- Lies between a row of four power semiconductors and a water-cooled, earthed aluminium plate. It must pass their heat and block their voltage.
- There are two rows in each generator, one of transistors and one of diodes, facing opposite ways: 1,200 pieces a year.
- Datum: the line of the four M3 screws that press the devices down, 22 mm apart.
- Each case is 21 mm long across that line and 16 mm wide along it. Its middle lies 4.5 mm from the screw, toward the legs.
- The metal backs of the cases are live. The devices are rated at 600 and 650 V, so take 650 V to the plate.
- The screws are earthed by the plate. The holes in the cases are lined with the cases' own plastic, which insulates the screws from the live backs; the strip cannot.
- Heat: a diode gives at most about 24 A × 1.5 V × ½ = 18 W, an estimate still to be tested.
- The strip is laid on the plate by hand, before the devices come down on it together.

Heat wants a thin layer and voltage wants an unbroken one. I use heat-conducting silicone sheet, 0.5 mm thick, which withstands several kilovolts. It is soft enough to fill small unevenness under the screws, so it needs no grease.

The heat leaves a case through its metal back, which is smaller than the case: about 16 x 13 mm. With a grade of 1.5 W/(m·K), 18 W through it loses 18 × 0.0005 / (1.5 × 0.000208) = 29 K. A strip of 1 mm would double that.

One strip serves all four devices. It leaves no joints between them, and there is one piece to place instead of four. At 26 x 90 mm it extends 2.5 mm past the cases across the row and 4 mm at its ends, so the live backs have a longer path over the surface to the plate.

The 3.4 mm holes locate it on the M3 screws. They lie 4.5 mm off its centre line, as the holes in the cases do, and evenly along its length. Turned round, the same strip fits the opposite row. A steel-rule die cuts outline and holes together.

The part in CadQuery (millimetres):

```python
"""Insulating strip.

The origin is the middle of its underside. The line of screws lies at x = -4.5, and the devices' legs point toward +x.
"""

import cadquery as cq

CLEAR = {3: 3.4, 4: 4.5, 5: 5.5}
DEVICE_ROWS = (-10, 12, 34, 56)
STRIP = (26, 90, 0.5)
DEVICE_OFFSET = 4.5
STRIP_Y = sum(DEVICE_ROWS) / len(DEVICE_ROWS)
STRIP_HOLES = [(-DEVICE_OFFSET, y - STRIP_Y) for y in DEVICE_ROWS]


result = (
    cq.Workplane("XY")
    .rect(STRIP[0], STRIP[1])
    .pushPoints(STRIP_HOLES)
    .circle(CLEAR[3] / 2)
    .extrude(STRIP[2])
)
```
